Grippers bolt to this last piece of a robot's wrist. 800 a year.

Measure forward from the last reducer's mounting face, and angles from its dowel. The turning output is a 50 mm spigot that ends at 43 mm. It has six M6 threads on a 27 mm circle, the first at 30°, and a 5 mm dowel 19 mm off the axis, standing 5 mm proud. Round it the fixed case is 72 mm across up to 38 mm, and fixed screw heads reach 15 mm.

The tool face, at 63 mm, follows ISO 9409-1-63-4-M6: 80 h8 rim, 40 H7 recess 6 mm deep, four M6 at 45° on a 63 mm circle, 6 H7 pin hole at 90°. For zeroing, a 6 mm key at 90° must line the piece up with a notch in the fixed plate behind.

It carries 20 kg; the wrist's drive peaks are 96 N m twisting and 287 N m bending, the latter when the wrist is bent square and its tilting drive (178 N m) and the forearm's roll drive (225 N m) act together, at right angles. Dry halls; tools are changed often.

Frequent tool changes wear threads and rims, so the flange is C45 steel, not aluminium. It is turned, then drilled, tapped, reamed and notched on the mill, tumbled and blackened.

A 3 mm deep socket centres it on the 50 mm spigot, and the dowel fixes its angle. Six M6 screws hold it. Their seats lie 7 mm below the recess floor, so the 6 mm heads stay clear of any tool. In bending, the worst screw sees 287/(3 × 0.0135) = 7.1 kN, well below its preload of about 14 kN.

Behind the tool face the metal is 23 mm thick at the tool screws, enough for 12 mm of blind thread.

An 88 mm skirt runs back round the reducer's nose, with 1.5 mm of clearance. It brings the 6 mm zeroing notch close to the fixed plate, so the key can be short. The skirt stops at 17 mm, 2 mm clear of the fixed screw heads.

The model, in build123d:

```python
"""Tool flange."""

import math
from typing import NamedTuple
from build123d import *

WRIST = 164
LEAD = 0.5  # lead-in chamfer
PITCH = {3: 0.5, 4: 0.7, 5: 0.8, 6: 1, 8: 1.25, 10: 1.5, 12: 1.75, 16: 2}
TAP_DRILL = {3: 2.5, 4: 3.3, 5: 4.2, 6: 5, 8: 6.8, 10: 8.5, 12: 10.2, 16: 14}
CLEARANCE = {3: 3.4, 4: 4.5, 5: 5.5, 6: 6.6, 8: 9, 10: 11, 12: 13.5}
COUNTERBORE = {4: 8.5, 5: 10, 6: 11, 8: 15, 10: 18, 12: 22}
DOWEL_D, WRIST_DOWEL_D = 8, 5
DOWEL_LENGTH = {DOWEL_D: 20, WRIST_DOWEL_D: 10}
ZERO_NOTCH = 6


class Reducer(NamedTuple):
    """A bought reducer. z = 0 is the face of its flange that sits on the housing; the spigot lies below it."""

    flange_d: float
    flange: float
    pcd: float
    count: int
    screw: int
    spigot_d: float
    spigot: float
    nose_d: float
    nose: float
    out_d: float
    out: float
    out_pcd: float
    out_count: int
    out_screw: int


J4 = Reducer(142, 22, 132, 12, 5, 115, 12, 120, 26, 110, 46, 98, 12, 5)
J5 = Reducer(107, 10, 96, 8, 5, 86, 22, 67, 13, 63, -27, 42, 8, 8)
J6 = Reducer(93, 10, 82, 8, 5, 56, 8, 72, 38, 50, 43, 27, 6, 6)
X, Y, Z = Vector(1, 0, 0), Vector(0, 1, 0), Vector(0, 0, 1)


def seat(out, x=0, y=0, z=0):
    """The plane of a face that looks along out."""
    return Plane((x, y, z), x_dir=Y if out.X else X, z_dir=out)


def turn(points, angle):
    c, s = math.cos(math.radians(angle)), math.sin(math.radians(angle))
    return [(u * c - v * s, u * s + v * c, *rest) for u, v, *rest in points]


def ring(pcd, count, phase=0.5):
    """A bolt circle; phase is the first hole's angle in pitches."""
    return [turn([(pcd / 2, 0)], 360 * (k + phase) / count)[0] for k in range(count)]


def slot(point, d, du=0, dv=0):
    return [(point[0] - du, point[1] - dv, d / 2), (point[0] + du, point[1] + dv, d / 2)]


def arcs(outline):
    """For each circle of an outline: where its arc starts, its middle, its end and its radius."""
    normals = [math.atan2(b[1] - a[1], b[0] - a[0]) - math.acos((a[2] - b[2]) / math.dist(a[:2], b[:2])) for a, b in zip(outline, outline[1:] + outline[:1])]
    found = []
    for (u, v, r), a, b in zip(outline, normals[-1:] + normals, normals):
        swept = (b - a) % math.tau if r > 0 else -((a - b) % math.tau)
        found.append((*[(u + r * math.cos(t), v + r * math.sin(t)) for t in (a, a + swept / 2, b)], r))
    return found


def sketch(plane, outline):
    with BuildSketch(plane) as drawn:
        if len(outline) == 1:
            with Locations(outline[0][:2]):
                Circle(outline[0][2])
        else:
            corners = arcs(outline)
            with BuildLine():
                for (start, middle, end, r), following in zip(corners, corners[1:] + corners[:1]):
                    if math.dist(start, end) > 1e-6:
                        ThreePointArc(start, middle, end)
                    Line(end, following[0])
            make_face()
    return drawn.sketch


def turned(profile, plane=Plane.XY, mode=Mode.ADD):
    """Revolves points (r, z) about the plane's normal. A third number is the radius of the arc that leads to the point."""
    with BuildPart() as feature:
        with BuildSketch(Plane.XZ):
            with BuildLine():
                for a, b in zip(profile, profile[1:] + profile[:1]):
                    if len(b) == 3:
                        RadiusArc(a[:2], b[:2], b[2])
                    else:
                        Line(a[:2], b)
            make_face()
        revolve(axis=Axis.Z)
    add(plane.location * feature.part, mode=mode)


def stepped(outside, inside=None):
    """A turned profile from z, diameter, z, diameter, ..., z along its outside and its bore."""

    def side(sizes):
        return [(d / 2, z) for z0, d, z1 in zip(sizes[::2], sizes[1::2], sizes[2::2]) for z in (z0, z1)]

    return side(outside) + side(inside or [outside[0], 0, outside[-1]])[::-1]


def broken(profile, by=LEAD):
    """A turned profile with a chamfer on every outer corner."""
    points = []
    for a, b, c in zip(profile[-1:] + profile, profile, profile[1:] + profile[:1]):
        if (b[0] - a[0]) * (c[1] - b[1]) > (b[1] - a[1]) * (c[0] - b[0]) and b[0]:
            points += [tuple(p + (q - p) * by / math.dist(b, to) for p, q in zip(b, to)) for to in (a, c)]
        else:
            points.append(b)
    return points


class Pocket(NamedTuple):
    name: str
    plane: Plane
    outline: list
    depth: float
    through: bool = False

    def waste(self):
        with BuildPart() as waste:
            extrude(sketch(self.plane, self.outline), self.depth, dir=-self.plane.z_dir)
        return [waste.part]


class Holes(NamedTuple):
    """A pattern that is drilled, tapped or reamed below the plane, or counterbored ("spot") down to it."""

    name: str
    plane: Plane
    points: list
    kind: str
    d: float
    depth: float
    blind: bool = False
    unreamed: float = 1.5

    @property
    def drill(self):
        return TAP_DRILL[self.d] if self.kind == "tap" else self.d - 0.2 * (self.kind == "ream")

    @property
    def drilled(self):
        """Depth of the drill's full diameter."""
        return self.depth + self.blind * (2.5 * PITCH[self.d] if self.kind == "tap" else self.unreamed * (self.kind == "ream"))

    def places(self, lift=0):
        return [self.plane.location * Pos(u, v, lift) for u, v in self.points]

    def threads(self):
        return [{"male": False, "d": self.d, "pitch": PITCH[self.d], "from": list(a.position), "to": list(b.position)} for a, b in zip(self.places(), self.places(-self.depth))]

    def waste(self):
        r, end = self.d / 2, self.depth if self.kind == "spot" else -self.depth
        profile = [(0, 0), (r, 0), (r, end)]
        if self.drilled > self.depth:
            profile += [(self.drill / 2, end), (self.drill / 2, -self.drilled)]
        with BuildPart() as waste:
            turned([*profile, (0, -self.drilled - 0.3 * self.drill if self.blind else end)])
        return [place * waste.part for place in self.places()]


def tapped(name, plane, points, d, depth, blind=True):
    return Holes(name, plane, points, "tap", d, depth, blind)


def clear(name, plane, points, screw, depth):
    return Holes(name, plane, points, "drill", CLEARANCE[screw], depth)


def spot(name, plane, points, screw, height):
    return Holes(name, plane, points, "spot", COUNTERBORE[screw], height)


def dowel_holes(plane, points, d=DOWEL_D, through=0):
    return Holes("dowel holes", plane, points, "ream", d, through or DOWEL_LENGTH[d] / 2 + 1, not through)


def dowel_hole(plane, pcd, d=DOWEL_D, through=0):
    return dowel_holes(plane, [(pcd / 2, 0)], d, through)


def zero_notch(plane, floor, depth):
    """A notch in a rim for the gauge key; its floor lies at v = floor."""
    return Pocket("zero notch", plane, slot((0, floor + math.copysign(8, floor)), ZERO_NOTCH, 0, 8 - ZERO_NOTCH / 2), depth)


def machine(*features):
    """Cuts faces, pockets, bores and holes from the part that is being built."""
    if features:
        add([solid for feature in features for solid in feature.waste()], mode=Mode.SUBTRACT)


def out_ring(unit):
    return ring(unit.out_pcd, unit.out_count)


BODY_FRONT = 89
WRIST_PLATE = 12
OUTPUT_DOWEL_PCD = {J4: J4.out_pcd, J5: 51, J6: 38}
TOOL_D, TOOL_PCD, TOOL_RECESS_D, TOOL_RECESS = 80, 63, 40, 6
TOOL_SKIRT, TOOL_Z = 17, WRIST - BODY_FRONT - WRIST_PLATE
TOOL_FLANGE = broken(stepped([TOOL_SKIRT, 88, J6.out, TOOL_D, TOOL_Z], [TOOL_SKIRT, J6.nose_d + 3, J6.out - 3, J6.out_d, J6.out, 13, TOOL_Z - TOOL_RECESS, TOOL_RECESS_D, TOOL_Z]))
TOOL_THREADS = tapped("tool screws", seat(Z, z=TOOL_Z), ring(TOOL_PCD, 4), 6, 12)
TOOL_PIN = Holes("tool pin", TOOL_THREADS.plane, [(0, TOOL_PCD / 2)], "ream", 6, 8, True)
TOOL_SPOTS = spot("output screw seats", seat(Z, z=TOOL_Z - TOOL_RECESS - 7), out_ring(J6), J6.out_screw, 7)
TOOL_HOLES = clear("output screws", TOOL_SPOTS.plane, out_ring(J6), J6.out_screw, TOOL_SPOTS.plane.origin.Z - J6.out)
TOOL_DOWEL = dowel_hole(seat(-Z, z=J6.out), OUTPUT_DOWEL_PCD[J6], WRIST_DOWEL_D)
TOOL_ZERO = zero_notch(seat(-Z, z=TOOL_SKIRT), -TOOL_D / 2, 8)


def turned_piece(profile, *features):
    with BuildPart() as piece:
        turned(profile)
        machine(*features)
    return piece.part


result = turned_piece(TOOL_FLANGE, TOOL_SPOTS, TOOL_HOLES, TOOL_THREADS, TOOL_PIN, TOOL_DOWEL, TOOL_ZERO)
```
